Pivot for a gripper link. Three are needed a year, all alike.

Each stands on a 3 mm aluminium palm plate, over an M3 tapped hole. The link is 3 mm aluminium with a reamed 5 mm bore. Its underside must run 6 mm above the palm, and it must turn freely with little shake. An M3 screw comes down from above with a washer or a 1.5 mm bridge plate under its head, and it must be possible to tighten it fully without gripping the link.

The worst-placed link is driven by gear teeth at 12 mm radius. When the gripper servo peaks with the fingers nearly shut, the teeth and the finger's thrust along the link together put about 180 N of side load on the pivot. It moves through some 30 degrees, slowly, dry and in dust.

The link's bore is aluminium, and aluminium on aluminium would gall when run dry. Free-cutting brass runs well against it and turns easily from bar. At 180 N the bearing pressure is 180 / (4.95 × 3) = 12.1 MPa.

The post has two steps. The lower one is 6 mm high, which sets the link's height, and 8 mm across. With the load 7.5 mm up, that foot, which bears out to a radius of 3.8 mm inside its chamfer, keeps the pull on the screw to 180 × 7.5 / 3.8 = 355 N, which a tight M3 holds easily. The upper step is 4.95 mm, for 0.05 mm of play in the bore.

It is 3.15 mm long against a 3 mm link. The screw therefore clamps washer, post and palm solid, and the link keeps 0.15 mm of end play. The through bore is 3.1 mm and leaves 0.9 mm of wall.

CAD program (CadQuery, mm):

```python
"""Link post."""

import cadquery as cq

PALM_TOP = 3
LINK_T = 3
LINK_Z = 9
LINK_PLAY = 0.15

edge = 0.2  # lead-in chamfer

result = (
    cq.Workplane("XY")
    .circle(8 / 2)
    .extrude(LINK_Z - PALM_TOP)
    .faces(">Z")
    .edges()
    .chamfer(edge)
    .faces(">Z")
    .workplane()
    .circle(4.95 / 2)
    .extrude(LINK_T + LINK_PLAY)
    .faces(">Z")
    .workplane()
    .hole(3.1)
    .faces("<Z or >Z")
    .edges()
    .chamfer(edge)
)
```
